A drone motor bolts to this part, which closes the top of a shallow moulded tray at the end of an arm. With the motor's axis as origin and x pointing away from the hub, M2.5 screws hold it at (19, ±16.4) and (−36.5, ±13.3). The tray has a raised front wall at x = 25, and behind the motor a tube clamp rises through the part's level: its tip is at x = −30.5, 6.6 mm wide, and it widens to 13.6 mm at x = −33 and to 21.2 mm at x = −41. Motors have M3 holes on 16 × 19, 19 × 25 or 25 mm circles or three on 32 mm, a shaft end up to 9 mm across, and three leads that must drop into the tray from front or rear. Thrust is 15 N upward. The yearly number is 12,000.

One plate has to take every listed motor, so the hole pattern leads the design. Short radial slots cover 16 to 19 mm and 19 to 25 mm. Round holes complete those patterns, and three more lie on the 32 mm circle. A 10 mm centre hole clears the shaft end.

Two curved slots, 6 mm wide and 20 mm long, let the leads drop in front of or behind the motor. They follow the motor's outline and stay clear of its screws.

I use 2 mm glass-epoxy laminate, because bare motor leads cannot short on it. Between the screw pairs, 15 N gives about 190 N mm; across the weakest 23 mm of width that is 12 MPa, with roughly 0.1 mm of bending.

The rear edge is notched round the clamp's tip, and the front edge stops 0.2 mm short of the wall. Routing cuts all of it from flat sheet.

The part in build123d (millimetres):

```python
"""Motor plate."""

import math
from build123d import *

M3_CLEAR = 3.2
M25_CLEAR = 2.7
PLATE_T = 2
HUB_CORNER_R = 1.6
MOTOR_PLATE_HALF = [(24.8, 19.2), (8, 21.2), (-21, 21.2), (-33, 16.2), (-39.6, 16.2), (-39.6, 10.6), (-32.4, 7.3), (-29.8, 3.6)]
NOSE_SCREW = (19, 16.4)
CAP_SCREW = (-36.5, 13.3)
SHAFT_HOLE, MOTOR_CIRCLES = 10, (16, 19, 25, 32)  # M3 motor patterns: 16 x 19, 19 x 19, 19 x 25, 25 x 25, and a triangle on 32
LEAD_SLOTS, LEAD_SLOT_W, LEAD_SLOT_L = (-22.5, 19), 6, 20


def both_sides(half):
    """A closed outline from its half at +y."""
    return [*half, *[(x, -y) for x, y in reversed(half)]]


def pair(x, y):
    return [(x, y), (x, -y)]


def outline(points, radius=0):
    """A face through the points, with its corners rounded."""
    if sum(a[0] * b[1] - b[0] * a[1] for a, b in zip(points, [*points[1:], points[0]])) < 0:
        points = points[::-1]
    with BuildSketch() as face:
        Polygon(*points, align=None)
        if radius:
            fillet(face.vertices(), radius)
    return face.sketch


with BuildPart() as plate:
    with BuildSketch():
        add(outline(both_sides(MOTOR_PLATE_HALF), HUB_CORNER_R))
        for x in LEAD_SLOTS:  # bowed round the motor
            sweep_angle = math.degrees((LEAD_SLOT_L - LEAD_SLOT_W) / abs(x))
            with BuildLine(mode=Mode.PRIVATE) as bow:
                CenterArc((0, 0), abs(x), (180 if x < 0 else 0) - sweep_angle / 2, sweep_angle)
            SlotArc(bow.edge(), LEAD_SLOT_W, mode=Mode.SUBTRACT)
        Circle(SHAFT_HOLE / 2, mode=Mode.SUBTRACT)
        for small, large, start in ((*MOTOR_CIRCLES[:2], 90), (*MOTOR_CIRCLES[1:3], 135)):
            with PolarLocations((small + large) / 4, 2, start):
                SlotCenterToCenter((large - small) / 2, M3_CLEAR, mode=Mode.SUBTRACT)
    extrude(amount=PLATE_T)
    for circle, count, start in zip(MOTOR_CIRCLES[1:], (2, 2, 3), (0, 45, 60)):
        with PolarLocations(circle / 2, count, start):
            Hole(M3_CLEAR / 2)
    with Locations(*pair(*NOSE_SCREW), *pair(*CAP_SCREW)):
        Hole(M25_CLEAR / 2)

result = plate.part
```
